A clockwork singing bird box keeps its winding key in its back wall, behind a small door. Design the compartment. Origin: middle of the case, on the floor; y to the back, z up; mm.

- The wall, outer face near y 32.7, has an opening 36.5 × 17.5, centred on x 0, z 16, with corner radii of 1.85.
- Two wall lugs, tapped M1.6 at x ±20.4, y 28.6, have their undersides at z 8.7. Screws come from below.
- The movement reaches back to y 24.4, and below z 6 to y 28.6.
- The key is 26 long, with a pipe of 4.6 and a bow 12 wide and 1.2 thick.
- The door is 33.2 wide. It turns on 1 mm pins at y 32.1, z 10; shut, its inner face lies at y 32.1 and needs a stop.
- The door's leaf spring, 2.4 wide, is fixed between x -15 and -10, with its inner face at y 30.4, centred on z 10.
- It must look like silver. 150 a year.

The key, the door and its spring all need seats at different depths in one small box. Folded sheet would need each ledge and ear soldered in; at 150 a year a lost-wax brass casting has them all in one piece, and silver plating gives the look.

The tray is 36 × 17 and so has 0.25 of room all round in the wall's opening for the castings' scatter. Its walls are 1.1 thick. That leaves 5.0 between back and door for the 4.6 pipe.

Two ledges carry the pipe at z 12.3, which is where it lies when the 12 mm bow stands on the tray's floor. The longer ledge ends at y 30.4 and is also the seat of the door's spring. A lip under the roof, 8 wide, stops the door at y 32.1.

Two ears, 1.2 thick, lie under the wall's lugs. Their 2 mm holes give the M1.6 screws room to centre the tray. Only these and the 1.05 pivot holes are drilled after casting.

The model, in build123d:

```python
"""Key compartment."""

from build123d import *

TRAY_W, TRAY_H, TRAY_Z, TRAY_BACK, TRAY_FRONT, TRAY_T = 36, 17, 16, 26, 33.2, 1.1  # key compartment
TRAY_SCREW = (20.4, 28.6)
TRAY_EAR = (2.1, 1.2)
DOOR_PIVOT = (32.1, 10)
LEDGE_X = (-15, -10)
LEDGE_Y = 30.4
KEY_REST_X = (-6, -4)
KEY_D = 4.6
KEY_BOW = (12, 15, 1.2)
PLAY = 0.05
SHAKE = 0.1


def both_sides(solids, plane=Plane.YZ):
    return solids + [one.mirror(plane) for one in solids]


def shape(*points):
    """A polygon that faces up."""
    face = Face(Wire.make_polygon(points))
    return face if face.normal_at().Z > 0 else Face(Wire.make_polygon(points[::-1]))


def slab(x0, x1, y0, y1, z0, z1):
    return Solid.make_box(x1 - x0, y1 - y0, z1 - z0, Plane((x0, y0, z0)))


def bore(start, way, d, depth, point=False):
    """A hole, with the cone of the drill if it is blind."""
    at = Plane(start, z_dir=way)
    hole = Solid.make_cylinder(d / 2, depth, at)
    return hole.fuse(Solid.make_cone(d / 2, 0, 0.3 * d, at.offset(depth))) if point else hole


def built(body, plus=(), less=()):
    """A piece from its main body, what stands on it and what is cut from it."""
    with BuildPart() as piece:
        add(body)
        for feature in plus:
            add(feature)
        for feature in less:
            add(feature, mode=Mode.SUBTRACT)
    return piece.part


def rounded(radius, *points):
    face = shape(*points)
    return face.fillet_2d(radius, face.vertices())


TRAY_LOW, TRAY_SCREWS = TRAY_Z - TRAY_H / 2, [(side * TRAY_SCREW[0], TRAY_SCREW[1]) for side in (-1, 1)]
KEY_Y, KEY_Z = TRAY_BACK + TRAY_T + KEY_D / 2 + SHAKE, TRAY_Z - TRAY_H / 2 + TRAY_T + KEY_BOW[0] / 2


def tray_plan(inset):
    """The key compartment's outline, as seen from the back."""
    x, z = TRAY_W / 2 - inset, TRAY_H / 2 - inset
    return rounded(1.6 - inset, (-x, TRAY_Z - z), (x, TRAY_Z - z), (x, TRAY_Z + z), (-x, TRAY_Z + z))


def along_y(face, y0, y1):
    """A face drawn in (x, z), from y0 to y1."""
    return Solid.extrude(Pos(0, y0, 0) * (Plane.XZ * face), (0, y1 - y0, 0))


def compartment_casting():
    low, high = TRAY_Z - TRAY_H / 2, TRAY_Z + TRAY_H / 2
    stop = slab(-4, 4, TRAY_BACK + 0.5, TRAY_FRONT - TRAY_T, high - TRAY_T - 0.9, high - 0.5)
    ledge = slab(*LEDGE_X, TRAY_BACK + 0.5, LEDGE_Y, low + 0.5, KEY_Z - KEY_D / 2)  # it carries the door's leaf and the key's pipe
    rest = slab(*KEY_REST_X, TRAY_BACK + 0.5, KEY_Y + 0.3, low + 0.5, KEY_Z - KEY_D / 2)
    tray = along_y(tray_plan(0), TRAY_BACK, TRAY_FRONT).cut(along_y(tray_plan(TRAY_T), TRAY_BACK + TRAY_T, TRAY_FRONT + 1))
    (x, y), (half, thick) = TRAY_SCREW, TRAY_EAR
    ear = slab(TRAY_W / 2 - 1.6, x + half, TRAY_BACK, y + half, low, low + thick) - along_y(tray_plan(TRAY_T), 0, TRAY_FRONT)
    return built(tray, [stop, ledge, rest, *both_sides([ear])])


body = compartment_casting()
plus = ()
less = [*(bore((side * TRAY_W / 2, *DOOR_PIVOT), (-side, 0, 0), 1 + PLAY, TRAY_T + 0.5) for side in (-1, 1)),
                                              *(bore((x, y, TRAY_LOW), (0, 0, 1), 2, TRAY_EAR[1]) for x, y in TRAY_SCREWS)]

with BuildPart() as piece:
    add(body)
    for feature in plus:
        add(feature)
    for feature in less:
        add(feature, mode=Mode.SUBTRACT)

result = piece.part
```
